- Carries a steered front wheel of a model crawler, one on each side.
- Datum: the kingpin's axis is z, y points outboard, x rearward; z 0 is the wheel's axis.
- Yoke: its inner faces are at z ±5.8. M1.6 kingpin screws enter from above and below through bushes that seat at z ±5.7.
- Wheel shaft: 3 mm, on two 6 × 2 mm flanged bearings, flange seats at y 3.75 and 6.65.
- A 6.5 mm drive joint turns round the datum.
- M1.6 ball studs at x −10.3 (tie rod) and x −14.7 (drag link), y 0, seated on z 1.
- Lock must end at 30 degrees, against the 7.6 mm axle tube inboard.
- Room: the tyre's inner side is at y 3.4. What reaches further out must turn inside the wheel's 17.6 mm bore.
- Loads: 12 N along y at the drag link; 3 N upward at the tyre, 12 mm outboard.
- 600 a year.

Left and right need the same shape mirrored. If the piece is symmetrical about z 0, turning it over does that, and one program covers all 600. It is milled from 6061-T6.

- Two lugs with inner faces at z ±3.75 leave 0.5 mm above and below the turning joint. They are nearly 2 mm thick, enough for the kingpin threads.
- The bearing ring is 8.6 mm across and 2.9 mm deep. The flanges lie outside it, so both 1.4 mm bearing bodies fit between.
- The arm is 2 mm thick, with a threaded hole for each ball stud. Its edge at y 1.8 clears the tyre by 1.6 mm.
- The drag link stresses the arm most at its bend just outside the bearing ring, where it is 2.37 mm wide: 12 N × 8.7 mm = 104 N mm, about 56 MPa. 6061-T6 yields at about 270 MPa.
- A spur on the arm has its face cut to lie flat on the axle tube at 30 degrees. Its twin, through the tie rod, stops the other way.

CAD program (FreeCAD, mm):

```python
"""Knuckle. The kingpin is the z axis and the stub points to +y. Turned over, it serves the other side."""

import math
import FreeCAD as App
import Part
from FreeCAD import Vector

M16 = 1.6
SEAT_D = 5.99
LEAD_IN = 0.3
TUBE_D = 7.6
KNUCKLE_Y, KNUCKLE_D, LUG_R, LUG_Z, ARM_T = (3.75, 6.65), 8.6, 2.4, (3.75, 5.7), 2
TIE_ARM = 10.3
DRAG_ARM = 14.7
STEERING_LOCK, LOCK_STOP = 30, (4.4, 6.2)  # degrees, and where inboard of the kingpin the arm's spur then lies on the tube

X, Y, Z = Vector(1, 0, 0), Vector(0, 1, 0), Vector(0, 0, 1)


def outline(z, *corners):
    """A face at height z through corners (u, v), or (u, v, radius) where one is rounded."""
    points = [Vector(c[0], c[1], z) for c in corners]
    arcs, ends = [], []
    for i, c in enumerate(corners):
        p = points[i]
        if len(c) > 2:
            r = c[2]
            a = (points[i - 1] - p).normalize()
            b = (points[(i + 1) % len(points)] - p).normalize()
            half = a.getAngle(b) / 2
            inward = (a + b).normalize()
            start = p + a * (r / math.tan(half))
            end = p + b * (r / math.tan(half))
            middle = p + inward * (r / math.sin(half) - r)
            arcs.append(Part.Arc(start, middle, end).toShape())
            ends.append((start, end))
        else:
            arcs.append(None)
            ends.append((p, p))
    edges = []
    for i, arc in enumerate(arcs):
        if arc:
            edges.append(arc)
        edges.append(Part.LineSegment(ends[i][1], ends[(i + 1) % len(ends)][0]).toShape())
    return Part.Face(Part.Wire(edges))


def bearing_seat(y, direction, depth, d=SEAT_D):
    base = Vector(0, y, 0)
    seat = Part.makeCylinder(d / 2, depth, base, direction)
    lead_in = Part.makeCone(d / 2 + LEAD_IN, d / 2, LEAD_IN, base, direction)
    return [seat, lead_in]


y0, y1 = KNUCKLE_Y
lock = App.Rotation(Z, -STEERING_LOCK)
heel, toe = (lock.multVec(Vector(-TUBE_D / 2, -y, 0)) for y in LOCK_STOP)

lugs = outline(-LUG_Z[1], (-LUG_R, y1), (-LUG_R, -LUG_R, 2.3), (LUG_R, -LUG_R, 2.3), (LUG_R, y1)).extrude(Z * (2 * LUG_Z[1]))
lugs = lugs.cut(Part.makeBox(10, 10, 2 * LUG_Z[0], Vector(-5, y0 - 10, -LUG_Z[0])))
ring = Part.makeCylinder(KNUCKLE_D / 2, y1 - y0, Vector(0, y0, 0), Y)
arm = outline(-ARM_T / 2,
              (-3.5, y1), (-5.6, y1, 2), (-8.6, 1.8, 2), (-DRAG_ARM - 1.8, 1.8, 1.7), (-DRAG_ARM - 1.8, -1.8, 1.7), (-8.6, -1.8, 2),
              (toe.x, toe.y, 0.5), (heel.x, heel.y), (-5.1, y0, 1.3), (-3.5, y0)).extrude(Z * ARM_T)
knuckle = lugs.fuse(ring).fuse(arm).removeSplitter()

for tool in bearing_seat(y1, -Y, y1 - y0) + bearing_seat(y0, Y, y1 - y0):
    knuckle = knuckle.cut(tool)
for x in (0, -TIE_ARM, -DRAG_ARM):
    knuckle = knuckle.cut(Part.makeCylinder(M16 / 2, 20, Vector(x, 0, -10)))

result = knuckle.removeSplitter()
Part.show(result)
```
